Over the side door of a sander's steel cabinet, a rail must close the gap between door and cabinet top and hold the door's upper pivot. The jambs are 272 mm apart; the door's upper edge lies 21 mm below the top of the shell, and a 6 mm pivot pin rises 5.5 mm above that edge, 7.5 mm inside the cabinet's side face and 10 mm from the rear jamb. Storage walls begin 18 mm inside the side face, a 3 mm top frame ends 1.65 mm inside it, the 2.3 kg door pulls sideways on the pin with 23 N × 126 / 555 = 5 N, and the yearly need is 1,500 pieces.

An angle does both jobs: its upright leg closes the gap flush with the cabinet's side, and its level leg takes the pivot. I fold it from 1.5 mm DC01, laser cut, and weld its ends to the jambs; it is powder coated with the cabinet.

The upright leg is 19 mm high, which leaves a 2 mm gap over the door and meets the shell's top. It stands just outside the top frame's edge. The level leg is 15 mm deep and stays 3 mm clear of the storage walls.

The pivot's hole is 6.2 mm, so the pin turns with 0.1 mm a side. Powder 0.06 to 0.08 mm thick would take most of that, so the hole is plugged while the cabinet is coated. Its edge lies 4.4 mm from the side face, 1.4 mm clear of the bend. That is less than the two thicknesses, 3 mm, that keep a hole round in folding, so the laser cuts only a 3 mm pilot hole there, and it is drilled to 6.2 mm after folding. On the inner side 4.4 mm of metal is left, ample for 5 N. The long edges are broken by 0.3 mm, because hands reach past them into the cabinet.

The part in build123d (millimetres):

```python
"""Door header."""

from math import radians, tan
from build123d import *

EDGE_BREAK = 0.3  # on cut edges of sheet that a hand meets
UP = (0, 0, 1)
BASE_H = 59
CAB_X = 186
CAB_H = 599
SKIN = 1.5
SHEET = 2
OPENING_Y = 136
HEADER_Z = 639
HEADER_DEPTH = 15
PIVOT_X = 178.5
PIVOT_Y = 126
PIVOT_D = 6
PIVOT_PLAY = 0.2


def outline(plane, points):
    """A polygon on a plane; a third number rounds that corner."""
    with BuildSketch(plane) as sketch:
        turn = sum(a[0] * b[1] - b[0] * a[1] for a, b in zip(points, points[1:] + points[:1]))
        Polygon(*[p[:2] for p in (points if turn > 0 else points[::-1])], align=None)
        for u, v, *radius in points:
            if radius and radius[0] > 0:
                fillet(sketch.vertices().sort_by_distance((u, v, 0))[0], radius[0])
    return sketch.sketch


def inset(points, by, closed=True):
    """The same line moved to its left, which is inward on an anticlockwise outline."""
    moved, count = [], len(points)
    for k, (u, v, *radius) in enumerate(points):
        before = (Vector(u, v) - Vector(points[k - 1][:2])).normalized()
        after = (Vector(points[(k + 1) % count][:2]) - Vector(u, v)).normalized()
        if not closed and k in (0, count - 1):
            before = after = after if k == 0 else before
        step = (before + after) * (by / (1 + before.dot(after)))
        radius = [r - by if before.cross(after).Z > 0 else r + by for r in radius]
        moved.append((u - step.Y, v + step.X, *radius))
    return moved


def folded(plane, points, thickness):
    """The section of a bent sheet, whose metal lies to the left of the line."""
    return outline(plane, points + inset(points, thickness, closed=False)[::-1])


def bosses(diameter, places, way, length, draft=0, mode=Mode.ADD):
    """Round bosses that start at each place and run the given way."""
    standing = (Align.CENTER, Align.CENTER, Align.MIN)
    with Locations(*[Plane(place, z_dir=way) for place in places]):
        if draft:
            Cone(diameter / 2, diameter / 2 - length * tan(radians(draft)), length, align=standing, mode=mode)
        else:
            Cylinder(diameter / 2, length, align=standing, mode=mode)


def holes(diameter, places, way, depth):
    bosses(diameter, places, way, depth, mode=Mode.SUBTRACT)


FOLD = 2 * SKIN


def door_rail(line):
    """A folded rail between the jambs, with the hole for a door pivot."""
    with BuildPart() as rail:
        extrude(folded(Plane.XZ, line, SKIN), OPENING_Y, both=True)
        holes(PIVOT_D + PIVOT_PLAY, [(PIVOT_X - CAB_X, PIVOT_Y, -SHEET)], UP, 2 * SHEET)
    return rail.part


def door_header():
    return door_rail([(-HEADER_DEPTH, 0), (0, 0, FOLD), (0, BASE_H + CAB_H - HEADER_Z)])


sheet = door_header()
thickness = SKIN

with BuildPart() as piece:
    add(sheet)
    normals = {}
    for face in piece.faces():
        for edge in face.edges():
            normals.setdefault(edge, []).append(face.normal_at(edge @ 0.5))
    square = [edge for edge, sides in normals.items() if sides[0].dot(sides[-1]) < 0.5 and not edge.is_closed]
    chamfer([edge for edge in square if edge.length > thickness + EDGE_BREAK], EDGE_BREAK)

result = piece.part
```
